- Magnet body of a spring-closed brake, and rear bearing carrier of a motor shaft at 3,000 rpm. 1,500 a year.
- Datum: its seat in the motor housing, z rearward. The housing bore is 69 mm, with six M2.5 threads on a 63 mm circle at 45°, 75°, 165°, 195°, 285° and 315°.
- Bearing 25 × 32 × 4 mm at z −3.5 to 0.5. End windings of 37 mm bore end at z −1, the rotor at z −5.5.
- Ring coil, 37.2 to 48.8 mm across and 4 mm deep; its leads leave at 120°.
- Armature, 63 mm across, stands at z 6 with the brake shut and must move 0.2 mm to open.
- On a 57 mm circle: six springs, 3.6 mm across and 4.7 mm long at work, every 60° from 30°, 46 N in all; three 4 mm posts with M2 screws at 60°, 180°, 300°.
- Leads pass at 0°, 120° and 240°, in rows up to 12 mm wide, from radius 26 mm outward.

The flux has to run round the coil, so the piece is mild steel. Making the bearing carrier from the same piece saves a wall. Pilot and bearing seat are turned in one chucking, with the rim at 69.02 mm for a light press that holds the shaft on axis.

The disc is 5.8 mm thick, which puts the pole face 0.2 mm from the armature. The coil groove is 4.3 mm deep and leaves a 1.5 mm floor. A 35 mm nose carries the bearing forward into the windings, 1 mm clear of them all round and 1 mm clear of the rotor.

The armature partly covers the fixing screws, so their heads lie in notches 2.7 mm deep. Spring pockets are 4.5 mm deep, which with the gap gives the 4.7 mm working length. The posts stand in seats 1.5 mm deep with M2 threads below. Three ways, 13 mm wide and starting at radius 25.5 mm, leave 1 mm of steel outside the coil, cut at each way by a 3 mm notch that can take the coil's leads.

The part in build123d (millimetres):

```python
"""Brake yoke. Rear bearing carrier and the brake's magnet body."""

import math
from build123d import *

TIGHT = 0.02  # light press of the rim in the housing bore, on the diameter
GRIP = 0.016  # interference of a thin bearing's outer ring, on the diameter
EDGE = 0.3  # lead-in and broken edge
CLEAR = {2: 2.4, 2.5: 2.9, 3: 3.4}  # clearance holes
NOTCH_W = 5
STACK_L = 14
WINDING_L = 5.5
STACK_AT = 37
WINDING_GAP = 1
REAR_D = 32
REAR_AT = 54
REAR_SEAT = REAR_D - GRIP
WAY_ANGLES = MOTOR_WAY, BRAKE_WAY, SENSOR_WAY = 0, 120, 240
WAY_W = 13
WAY_R = 2
YOKE_WAY_FLOOR = 25.5
YOKE_D, YOKE_T, YOKE_NOSE_D, YOKE_NOSE_L = 69, 5.8, 35, 4.5
YOKE_AT = STACK_AT + STACK_L + WINDING_L + WINDING_GAP
YOKE_PCD = 63
YOKE_NOTCH = 2.7
YOKE_ANGLES = [a + b for a in WAY_ANGLES for b in (45, 75)]
COIL_BORE, COIL_D, COIL_DEPTH, COIL_LEAD_W, COIL_LEAD_DEPTH = 37, 49, 4.3, 3, 2.5
BRAKE_PCD = 57
POST_ANGLES = [a + 60 for a in WAY_ANGLES]
SPRING_ANGLES = [a + b for a in WAY_ANGLES for b in (30, 90)]
SPRING_POCKET_D = 3.9
SPRING_POCKET = 4.5
POST_SEAT_D = 4.05
POST_SEAT = 1.5
DOWN = (Align.CENTER, Align.CENTER, Align.MAX)
SEAT_Z = REAR_AT - YOKE_AT
YOKE_SECTION = [
    (REAR_D - 3, -YOKE_NOSE_L), (YOKE_NOSE_D, -YOKE_NOSE_L, EDGE), (YOKE_NOSE_D, 0), (YOKE_D + TIGHT, 0, 0.5), (YOKE_D + TIGHT, YOKE_T, EDGE),
    (REAR_SEAT, YOKE_T, EDGE), (REAR_SEAT, SEAT_Z), (REAR_D - 3, SEAT_Z)]


def outline(corners):
    """The (radius, z) points of a section, with its chamfers."""
    plain = [(c[0] / 2, c[1]) for c in corners]
    points = []
    for k, corner in enumerate(corners):
        here = plain[k]
        if len(corner) == 2:
            points.append(here)
            continue
        for other in (plain[k - 1], plain[(k + 1) % len(plain)]):
            part = corner[2] / math.dist(here, other)
            points.append(tuple(a + (b - a) * part for a, b in zip(here, other)))
    return points


def section(corners):
    with BuildSketch(Plane.XZ) as sketch:
        with BuildLine():
            Polyline(outline(corners), close=True)
        make_face()
    return sketch.sketch


def annulus(bore, d, length, z=0, edge=0):
    """The section of a plain ring."""
    return section([(*corner, edge) if edge else corner for corner in ((bore, z), (d, z), (d, z + length), (bore, z + length))])


def around(pcd, angles, z=0):
    """Places on a pitch circle, each with its x pointing outward."""
    return [Rot(0, 0, a) * Pos(pcd / 2, 0, z) for a in angles]


def holes(d, pcd, angles, z=0):
    with BuildSketch(Plane.XY.offset(z)) as sketch:
        with Locations(around(pcd, angles)):
            Circle(d / 2)
    return sketch.sketch


def notches(width, pcd, angles, z=0):
    """Round-bottomed notches from a pitch circle out through the rim."""
    with BuildSketch(Plane.XY.offset(z)) as sketch:
        with Locations(around(pcd + 2 * width, angles)):
            SlotCenterToCenter(2 * width, width)
    return sketch.sketch


def ways(floor):
    """The three cable ways in a rim."""
    with BuildSketch() as sketch:
        with Locations(around(2 * floor + 2 * WAY_W, WAY_ANGLES)):
            RectangleRounded(2 * WAY_W, WAY_W, WAY_R)
    return sketch.sketch


with BuildPart() as part:
    revolve(section(YOKE_SECTION), Axis.Z)
    revolve(annulus(COIL_BORE, COIL_D, COIL_DEPTH, YOKE_T - COIL_DEPTH), Axis.Z, mode=Mode.SUBTRACT)
    extrude(ways(YOKE_WAY_FLOOR), YOKE_T, mode=Mode.SUBTRACT)
    with Locations(around(COIL_D, WAY_ANGLES, YOKE_T)):
        Box(2 * COIL_LEAD_W, COIL_LEAD_W, COIL_LEAD_DEPTH, align=DOWN, mode=Mode.SUBTRACT)
    extrude(notches(NOTCH_W, YOKE_PCD, YOKE_ANGLES, YOKE_T), -YOKE_NOTCH, mode=Mode.SUBTRACT)
    extrude(holes(SPRING_POCKET_D, BRAKE_PCD, SPRING_ANGLES, YOKE_T), -SPRING_POCKET, mode=Mode.SUBTRACT)
    extrude(holes(POST_SEAT_D, BRAKE_PCD, POST_ANGLES, YOKE_T), -POST_SEAT, mode=Mode.SUBTRACT)
    for d, pcd, angles in ((CLEAR[2.5], YOKE_PCD, YOKE_ANGLES), (2, BRAKE_PCD, POST_ANGLES)):
        extrude(holes(d, pcd, angles), YOKE_T, mode=Mode.SUBTRACT)

result = part.part
```
